We need a lid that keeps dust off a pipette-tip rack and the tips inside it. Sizes are in mm from the rack's centre and the bench, front at −y.

The rim is 121 × 83 outside, 1.1 thick, at z 50.5, walls leaning in 1.5° below; the deck fills y ±38.9 inside. A finger notch in the middle of each end's rim is 25.5 wide and 5.3 deep. Tip collars reach z 61. Pivot pins, 4.8 across, run from x 61.1 to 63.8 each side at y 34, z 38. The lid must stay open past 100°, and come off whole if forced.

The front catch is 5.6 wide: top z 43.8, nose y −47.6 from z 40.8 to 41.3, receding below at 50°. A pocket in its top is 3.4 wide, 3 deep, y −45.6 to −41.7. Nubs at x ±7.5 on the rim reach y −41.75.

Thumb force 12 N at most; it holds against an 8 N lift. Steamed at 121 °C, see-through, 1,000,000 a year.

A shallow tray, 1.1 mm thick, with its ceiling at z 63.9 clears the collars by 2.9 mm, so the tips cannot leave. I mould it in clear polypropylene: it takes the steam, and its own walls can serve as hinge and latch springs.

Forked ears, 1.5 mm thick, have 5.1 mm seats and 4.2 mm throats. They snap over the pins and can spread off again when forced. The rear rim is cut at z 49, where it meets the box at 111° and holds the lid open.

Six ribs land on the rim; the middle one at each end hangs over the finger notch. At the front, a tab 19.5 mm wide runs down past the catch on two 6 mm legs, 1.4 mm thick; its window's sill hooks 0.9 mm under the nose, with 0.1 mm of preload on the slope. A flared lip takes the thumb. A peg in the pocket and two heels facing the nubs tie the thin front wall to the box, so the legs bend first. I estimate 9 N to shut it, to be tested.

The part in CadQuery (millimetres):

```python
"""Lid."""

import cadquery as cq
from math import cos, radians, sin, tan

DRAFT = 0.75
PLAY = 0.2
LEAD_IN = 0.5
BASE_W = 83
BASE_H = 50.5
BASE_DRAFT = 1.5
WALL = 1.1
PIN_Y = 34
PIN_Z = 38
NUB_X = 7.5
LID_L, LID_W, LID_R, LID_DRAFT, LID_EDGE_R = 126, 88, 5, 1, 1.6
LID_Z, LID_TOP, OPEN = 44, 65, 111
CEILING_Z = LID_TOP - WALL
EAR_W, EAR_TIP_W, EAR_Z, LID_FORM_Z = 13, 12, 32, 31
EAR_T = 1.5
SEAT_D, THROAT_W, THROAT_H, MOUTH_W, PRONG_R = 5.1, 4.2, 2.6, 9, 0.9
RIB_T, RIB_PITCH, SIDE_RIB_X, FRONT_RIB_X, FRONT_RIB_Y = 1, 25.4, 59.2, 36, 39
SPUR_W, SPUR_END_W, SPUR_H = 1, 0.6, 1.2
TAB_W, TAB_T, TAB_R, TAB_SLANT, TAB_KNEE_Z, FLARE, FLARE_L = 19.5, 1.4, 1.8, 33, 35.8, 65, 4.5
WINDOW_W, SILL_Y, SILL_Z = 7.4, -46.7, 39.8
PAD_W, PAD_Y, PAD_R = 6, -46.5, 0.8
PEG_W, PEG_T, PEG_Y = 2.4, 1.5, -45.4
PEG_H, PEG_LEAD = 2.8, 1
HEEL_Y, HEEL_Z, HEEL_RAMP = -41.9, 50, 2


def slope(angle):
    return tan(radians(angle))


def block(length, width, radius, z0, z1, draft, inset=0, edge=0):
    """A round-cornered block that has its size at z0 and narrows toward z1, where its edge may be rounded."""
    outline = cq.Sketch().rect(length - 2 * inset, width - 2 * inset).vertices().fillet(radius - inset)
    plane = cq.Plane(origin=(0, 0, z0), xDir=(1, 0, 0), normal=(0, 0, z1 - z0))
    part = cq.Workplane(plane).placeSketch(outline).extrude(abs(z1 - z0), taper=draft)
    if edge:
        part = part.faces(cq.selectors.DirectionMinMaxSelector(cq.Vector(0, 0, 1), z1 > z0)).edges().fillet(edge)
    return part


def lid_form(inset=0):
    """The lid's outer form down past its ears, or with an inset the room inside it."""
    return block(LID_L, LID_W, LID_R, LID_FORM_Z, LID_TOP - inset, LID_DRAFT, inset, LID_EDGE_R - inset)


def rear_rim_z():
    """The height of the lid's rear rim, which meets the base's rear columns when the lid is open."""
    wall = BASE_W / 2 - (BASE_H - PIN_Z) * slope(BASE_DRAFT) - PIN_Y
    rim = LID_W / 2 - (PIN_Z - LID_FORM_Z) * slope(LID_DRAFT) - PIN_Y
    swing = radians(OPEN - BASE_DRAFT)
    return PIN_Z + (wall - rim * cos(swing)) / (sin(swing) - slope(LID_DRAFT) * cos(swing))


TAB_BEND, TAB_KNEE = ((SILL_Y + (z - SILL_Z) * slope(TAB_SLANT), z) for z in (LID_Z, TAB_KNEE_Z))
TAB_END = (TAB_KNEE[0] - FLARE_L * sin(radians(FLARE)), TAB_KNEE_Z - FLARE_L * cos(radians(FLARE)))
TAB_LINE = [(-LID_W / 2 + WALL, LID_Z), TAB_BEND, TAB_KNEE, TAB_END]

# Tray; a stouter band of each side wall runs down into the ear
foot_x, top_x = (LID_L / 2 - EAR_T - (z - LID_FORM_Z) * slope(LID_DRAFT) for z in (LID_FORM_Z, CEILING_Z))
band = (
    cq.Workplane("XZ", origin=(0, PIN_Y, 0))
    .polyline([(foot_x, LID_FORM_Z), (foot_x + WALL, LID_FORM_Z), (top_x + WALL, CEILING_Z), (top_x, CEILING_Z)])
    .close()
    .extrude(EAR_W / 2, both=True)
)
lid = lid_form().cut(lid_form(WALL)).union(band).union(band.mirror("YZ"))

# The rim is cut back to leave a forked ear at each side
jaw = [(MOUTH_W / 2, EAR_Z), (THROAT_W / 2, PIN_Z - THROAT_H), (THROAT_W / 2, PIN_Z)]
waste = (
    cq.Workplane("YZ")
    .polyline([
        (-LID_W, 0), (LID_W, 0), (LID_W, rear_rim_z()), (PIN_Y + EAR_W / 2, rear_rim_z()),
        (PIN_Y + EAR_TIP_W / 2, EAR_Z),
        *[(PIN_Y + y, z) for y, z in jaw],
        *[(PIN_Y - y, z) for y, z in reversed(jaw)],
        (PIN_Y - EAR_TIP_W / 2, EAR_Z), (PIN_Y - EAR_W / 2, LID_Z), (-LID_W, LID_Z),
    ])
    .close()
    .extrude(LID_L, both=True)
    .edges("|X")
    .filter(lambda e: abs(e.Center().z - EAR_Z) < 0.01)
    .fillet(PRONG_R)
)
seat = cq.Workplane("YZ", origin=(0, PIN_Y, PIN_Z)).circle(SEAT_D / 2).extrude(LID_L, both=True)
lid = lid.cut(waste).cut(seat)

# Ribs land on the base's rim, but for the middle side pair, which hang over its finger notches
wall_x, wall_y = LID_L / 2 - WALL, LID_W / 2 - WALL
ceiling = cq.Plane(origin=(0, 0, CEILING_Z), xDir=(-1, 0, 0), normal=(0, 0, -1))
side_ribs = (
    cq.Workplane(ceiling)
    .rarray(wall_x + SIDE_RIB_X, RIB_PITCH, 2, 3)
    .rect(wall_x - SIDE_RIB_X, RIB_T)
    .extrude(CEILING_Z - BASE_H, taper=DRAFT)
)
front_ribs = (
    cq.Workplane(ceiling)
    .pushPoints([(x, -(wall_y + FRONT_RIB_Y) / 2) for x in (-FRONT_RIB_X, FRONT_RIB_X)])
    .rect(RIB_T, wall_y - FRONT_RIB_Y)
    .extrude(CEILING_Z - BASE_H, taper=DRAFT)
)
lid = lid.union(side_ribs).union(front_ribs)

# Spurs on the front ribs drop behind the rim
lean = (CEILING_Z - BASE_H) * slope(DRAFT)
spur = (
    cq.Workplane("YZ", origin=(0, -FRONT_RIB_Y - lean, BASE_H))
    .polyline([(0, 0), (-SPUR_W, 0), (-SPUR_END_W, -SPUR_H), (0, -SPUR_H)])
    .close()
    .extrude(RIB_T / 2 - lean, both=True)
)
for x in (-FRONT_RIB_X, FRONT_RIB_X):
    lid = lid.union(spur.translate((x, 0, 0)))

# Two low heels behind the tab bear on the base's rim and keep the front wall from twisting
heel = (
    cq.Workplane("YZ")
    .polyline([(-wall_y, HEEL_Z - HEEL_RAMP), (HEEL_Y, HEEL_Z), (HEEL_Y + lean, CEILING_Z), (-wall_y, CEILING_Z)])
    .close()
    .extrude(RIB_T / 2 - lean, both=True)
)
for x in (-NUB_X, NUB_X):
    lid = lid.union(heel.translate((x, 0, 0)))

# Latch tab, sprung on the two legs beside its window, whose sill hooks under the catch
tab_outer = []
for (y, z), before, after in zip(TAB_LINE, (90, 90, TAB_SLANT, FLARE), (90, TAB_SLANT, FLARE, FLARE)):
    middle = radians((before + after) / 2)
    reach = TAB_T / cos(radians((before - after) / 2))
    tab_outer.append((y - reach * cos(middle), z + reach * sin(middle)))
tab = cq.Workplane("YZ").polyline(TAB_LINE + tab_outer[::-1]).close().extrude(TAB_W / 2, both=True)
for (y, z), radius in (
    (TAB_BEND, TAB_R),
    (tab_outer[1], TAB_R + TAB_T),
    (TAB_KNEE, TAB_R),
    (tab_outer[2], TAB_R - TAB_T),
):
    tab = tab.edges("|X").edges(cq.selectors.NearestToPointSelector((0, y, z))).fillet(radius)
window = cq.Workplane("XY", origin=(0, SILL_Y, SILL_Z)).box(WINDOW_W, TAB_W, TAB_W, centered=(True, True, False))
tab_outline = (
    cq.Workplane("XY", origin=(0, tab_outer[-1][0], 0))
    .box(TAB_W, TAB_W, LID_TOP, centered=(True, False, False))
    .edges("|Z")
    .fillet(TAB_R)
)
lid = lid.union(tab.cut(window).intersect(tab_outline))

# Pad over the catch; its peg drops into the pocket and keeps the front wall from bowing out
pad = (
    cq.Workplane("XY", origin=(0, (PAD_Y - wall_y) / 2, LID_Z))
    .placeSketch(cq.Sketch().rect(PAD_W, -PAD_Y - wall_y).vertices("<Y").fillet(PAD_R))
    .extrude(TAB_T, taper=LID_DRAFT)
)
peg = (
    cq.Workplane("YZ", origin=(0, PEG_Y, LID_Z))
    .polyline([(0, 0), (0, PEG_LEAD - PEG_H), (LEAD_IN, -PEG_H), (PEG_T - PLAY, -PEG_H), (PEG_T, 0)])
    .close()
    .extrude(PEG_W / 2, both=True)
)
result = lid.union(pad).union(peg)
```
